Toothed belts time the relief cam of a gear shaper to its crank. On two of the pulleys the belt must be kept from running off, at both ends of the teeth.

- Pulleys, steel: toothed face 110.7 across, 34 wide on one and 79 on the other, which carries two belts. Outside it, at each end, is a plain shoulder of 100 diameter, 8 long.
- Belt: 30 wide, polyurethane, its back at 115.1 diameter on the pulley.
- The part is fitted after the teeth are cut, and stays for life.
- Side force from the belt: up to 50 N. Speed: up to 1,000 rpm.
- The pulley turns in a round room of 140 diameter.
- Oil mist, 10 to 40 °C.
- Two pulleys in each machine, two ends each: 80 a year.

A plain ring on each shoulder does this. It is turned from C45 tube, 122 outside and 4 thick, and blackened.

The bore is 99.94 for the 100 mm shoulder, a press fit that needs no screws. Even if the pulley didn't give at all, the ring would stretch by 0.06/100, or about 124 MPa, which C45 carries. Both edges of the bore are chamfered by 0.5 to start it.

The ring stands 3.4 mm above the belt's back, so the belt can't climb over it, and 9 mm inside the round room.

Its inner face is flat up to 116 diameter, just past the belt's back. From there it leans away by 1 mm over the last 3. A belt that wanders meets a flat wall, and one that is being threaded on is led in by the slope, not scraped by a corner.

CAD program (CadQuery, mm):

```python
"""Pulley flange."""

import cadquery as cq

EDGE_BREAK = 0.5
PULLEY_SHOULDER, PULLEY_FLANGE, FLANGE_FLARE, FLANGE_GRIP = (100, 8), (122, 4), (3, 1), 0.06

(outside, thickness), (flare, lean), bore = PULLEY_FLANGE, FLANGE_FLARE, PULLEY_SHOULDER[0] - FLANGE_GRIP

# A profile of (radius, z), revolved about z
flange = (
    cq.Workplane("XZ")
    .polyline([
        (bore / 2 + EDGE_BREAK, 0),
        (outside / 2 - flare, 0),
        (outside / 2, lean),
        (outside / 2, thickness - EDGE_BREAK),
        (outside / 2 - EDGE_BREAK, thickness),
        (bore / 2 + EDGE_BREAK, thickness),
        (bore / 2, thickness - EDGE_BREAK),
        (bore / 2, EDGE_BREAK),
    ])
    .close()
    .revolve(360, (0, 0), (0, 1))
)

result = flange
```
